A plasma torch's body joins, earths and carries its parts. In mm: x sideways and y up from the torch axis, z forward from the rear plate's seat.

- Bracket: face at y -28, four M6 at x ±12, z 25 and 75.
- Rear plate: two M5 at x ±12.5, y -23. The lead pulls it with 100 N on the axis.
- Barrel: M33 × 1.5, enters 16, seats at z 150.
- Insulator, fitted from the front: 27.9 across from z 100; collar 31.2 across, z 112 to 133.5; M6 lock screw from below at z 124.
- Wiring space, open above, z 0 to 100. On its floor at y -13: a clamp 29 wide, M3 at x ±11, z 35; two earth wires, M4 at x ±10, z 86.
- Cover: 38.48 wide inside, top at y 21.24, side screws M3 at y -13, z 115.
- 500 a year; -10 to 50 °C.

One piece of 6061-T6 ties bracket, barrel and both earth wires together. Aluminium conducts well, takes threads and keeps the torch light. At 500 a year it is milled from flat bar, with the contact faces left bare.

The block is 38.2 mm wide, so the cover slides over with 0.14 mm each side. The wiring space is 30 mm wide, 1 mm more than the clamp, and leaves 4.1 mm walls. Its floor is 15 mm thick: the M6 holes go 9 mm deep and 6 mm of metal remains above them.

A 28 mm bore opens to 31.5 mm at z 112. That step stops the insulator's collar from moving back, and the barrel stops it in front. The M33 thread runs 3 mm past the barrel's end, so the barrel always seats on the front face.

The lead's pull tips the rear plate about its lower edge: 100 × 28/5 = 560 N, little for two M5 screws.

The part in FreeCAD (millimetres):

```python
"""Torch block. Here z runs from the rear plate's rear face, 10 mm behind its seat: take 10 off for the brief's z."""

import FreeCAD as App
import Part
from FreeCAD import Vector

UP = Vector(0, 0, 1)
FRONT = Vector(0, 1, 0)
REAR = Vector(0, -1, 0)
SIDES = (1, -1)
JAW_SCREW_PITCH = 22
TORCH_W, TORCH_ABOVE, TORCH_BELOW, TORCH_EDGE = 40, 22, 28, 1
TORCH_COVER_T = 0.76
TORCH_COVER_PLAY = 0.14
BLOCK_X, BLOCK_TOP = TORCH_W / 2 - TORCH_COVER_T - TORCH_COVER_PLAY, TORCH_ABOVE - TORCH_COVER_T
TORCH_SCREW_Y, TORCH_SCREW_Z, TORCH_SCREW_DEPTH = -13, (5, 125), 6
REAR_PLATE_T, REAR_SCREW_DEPTH, REAR_SCREWS = 10, 13, [(s * 12.5, -23) for s in SIDES]
POCKET_W, POCKET_FLOOR, POCKET_R, POCKET_END, BLOCK_END = 30, -13, 5, 110, 160
MOUNT_PITCH, MOUNT_Z, MOUNT_DEPTH = (24, 50), 60, 9
TORCH_EARTHS = [(s * 10, POCKET_FLOOR, 96) for s in SIDES]  # protective earth and arc return
JAW_Z, JAW_SCREW_DEPTH = 45, 9.5
LOCK_Z = 134
LOCK_SCREW_D = 6
TORCH_BORE = 28
COLLAR_BORE = 31.5
COLLAR_Z = 122
BARREL_THREAD = 33
BARREL_Z = 144
THREAD_SPARE = 3  # a tapped hole goes so much further than what is screwed in
MOUNT_HOLES = [(s * MOUNT_PITCH[0] / 2, MOUNT_Z + t * MOUNT_PITCH[1] / 2) for s in SIDES for t in SIDES]


def rod(d, z0, z1):
    """A round boss or hole along z."""
    return Part.makeCylinder(d / 2, z1 - z0, Vector(0, 0, z0))


def drill(d, start, way, depth):
    """A hole, or a boss, from start along way."""
    return Part.makeCylinder(d / 2, depth, Vector(*start), way)


def torch_section(z):
    """The outline of block and rear plate, inside the cover."""
    points = [
        Vector(-BLOCK_X, -TORCH_BELOW, z),
        Vector(BLOCK_X, -TORCH_BELOW, z),
        Vector(BLOCK_X, BLOCK_TOP - TORCH_EDGE, z),
        Vector(BLOCK_X - TORCH_EDGE, BLOCK_TOP, z),
        Vector(-BLOCK_X + TORCH_EDGE, BLOCK_TOP, z),
        Vector(-BLOCK_X, BLOCK_TOP - TORCH_EDGE, z),
    ]
    return Part.Face(Part.makePolygon(points + points[:1]))


block = torch_section(REAR_PLATE_T).extrude(Vector(0, 0, BLOCK_END - REAR_PLATE_T))

# wiring chamber
pocket = Part.makeBox(POCKET_W, TORCH_ABOVE - POCKET_FLOOR, POCKET_END, Vector(-POCKET_W / 2, POCKET_FLOOR, 0))
pocket = pocket.makeFillet(POCKET_R, [e for e in pocket.Edges if e.BoundBox.YLength > 1])

cuts = [
    pocket,
    rod(TORCH_BORE, POCKET_END - POCKET_R, COLLAR_Z),
    rod(COLLAR_BORE, COLLAR_Z, BLOCK_END),
    rod(BARREL_THREAD, BARREL_Z - THREAD_SPARE, BLOCK_END),
]
for x, y in REAR_SCREWS:
    cuts.append(drill(5, (x, y, REAR_PLATE_T), UP, REAR_SCREW_DEPTH))
for s in SIDES:
    cuts.append(drill(3, (s * BLOCK_X, TORCH_SCREW_Y, TORCH_SCREW_Z[1]), Vector(-s, 0, 0), TORCH_SCREW_DEPTH))
for x, z in MOUNT_HOLES:  # M6 for the user's bracket
    cuts.append(drill(6, (x, -TORCH_BELOW, z), FRONT, MOUNT_DEPTH))
for at in TORCH_EARTHS:
    cuts.append(drill(4, at, REAR, MOUNT_DEPTH))
for s in SIDES:
    cuts.append(drill(3, (s * JAW_SCREW_PITCH / 2, POCKET_FLOOR, JAW_Z), REAR, JAW_SCREW_DEPTH))
cuts.append(drill(LOCK_SCREW_D, (0, -TORCH_BELOW, LOCK_Z), FRONT, TORCH_BELOW))

for tool in cuts:
    block = block.cut(tool)

result = block.removeSplitter()
Part.show(result)
```
